Please design the floor that carries the camera in our survey drone. Take the lens axis as datum, y forward.

- **Camera:** it stands on top, with a 56 mm barrel passing down through the floor and four M3 screws at x ±32, y ±25.
- **Fuselage:** the belly foam has an opening below, x ±42 and y −52 to +53. Flat foam surrounds it. The bay's walls are at x ±72, y −82 and +78.
- **Belly hatch:** it closes the opening from below and comes off for cleaning. Its four M2 screws come up at x ±33, y ±44.

The payload may reach 1 kg, and a hard landing gives 13 g, so allow 128 N downward. It works outdoors from −10 to 50 °C. Every gram costs flight time. We need 600 a year.

The load is small and the shape is flat, so I laser-cut 3 mm birch plywood. It needs no tool and glues well to foam.

The floor is 104 × 150 mm. It overlaps the belly opening by 10 mm at the sides and 20 mm or more at the ends. After the windows are cut, about 4,600 mm² rests on foam, which sees 128 / 4,600 = 0.03 MPa.

Each camera screw brings 32 N, 10 mm inside the opening's edge. That is 320 N mm on a strip about 30 mm wide, or 7 MPa.

The lens hole is Ø62, 3 mm clear of the barrel all round. Camera screws pass through Ø3.4 holes. The hatch screws need thread that survives repeated use, so their Ø3 holes take the barrels of M2 tee nuts.

Six windows remove wood between the screws and at both ends. Those beside the lens leave 5 mm to its hole.

The model, in FreeCAD:

```python
"""Payload floor. The origin lies 108 mm ahead of the lens axis, on the floor's underside; y points forward, z up."""

import FreeCAD as App
import Part
from FreeCAD import Vector

PLY = 3
HATCH_NUT = (2, 7, 0.5, 2.8, 3)
CAMERA_Y = -108
LENS_HOLE = 62
CAMERA_SCREWS = (32, 25)
BELLY_SCREWS = (33, 44)
FLOOR = (52, -185, -35)
Z = Vector(0, 0, 1)


def oblong(x0, x1, y0, y1, radius):
    """A plate with rounded corners, one ply thick."""
    box = Part.makeBox(x1 - x0, y1 - y0, PLY, Vector(x0, y0, 0))
    return box.makeFillet(radius, [e for e in box.Edges if e.BoundBox.ZLength > PLY / 2])


def slot(x, y, length, width, angle=0):
    """A round-ended slot centred on (x, y), one ply deep; length is overall."""
    r = width / 2
    h = length / 2 - r
    a, b, c, d = Vector(-h, -r, 0), Vector(h, -r, 0), Vector(h, r, 0), Vector(-h, r, 0)
    wire = Part.Wire([
        Part.LineSegment(a, b).toShape(),
        Part.Arc(b, Vector(h + r, 0, 0), c).toShape(),
        Part.LineSegment(c, d).toShape(),
        Part.Arc(d, Vector(-h - r, 0, 0), a).toShape(),
    ])
    solid = Part.Face(wire).extrude(Z * PLY)
    solid.rotate(Vector(0, 0, 0), Z, angle)
    solid.translate(Vector(x, y, 0))
    return solid


def hole(x, y, radius):
    return Part.makeCylinder(radius, PLY, Vector(x, y, 0))


def belly_screws():
    return [(i * BELLY_SCREWS[0], CAMERA_Y + j * BELLY_SCREWS[1]) for i in (1, -1) for j in (1, -1)]


def camera_screws():
    return [(i * CAMERA_SCREWS[0], CAMERA_Y + j * CAMERA_SCREWS[1]) for i in (1, -1) for j in (1, -1)]


half, start, end = FLOOR
floor = oblong(-half, half, start, end, 3)

cuts = [hole(0, CAMERA_Y, LENS_HOLE / 2)]
cuts += [hole(x, y, 1.7) for x, y in camera_screws()]
cuts.append(oblong(12 - half, half - 12, start + 6, start + 19, 4))
cuts.append(oblong(12 - half, half - 12, end - 16, end - 6, 4))
for i in (1, -1):
    cuts.append(slot(0, CAMERA_Y + i * BELLY_SCREWS[1], 2 * BELLY_SCREWS[0] - 16, 14))
    cuts.append(slot(i * (LENS_HOLE / 2 + 10), CAMERA_Y, 2 * CAMERA_SCREWS[1] - 10, 10, 90))
cuts += [hole(x, y, HATCH_NUT[3] / 2 + 0.1) for x, y in belly_screws()]

result = floor.cut(cuts)
Part.show(result)
```
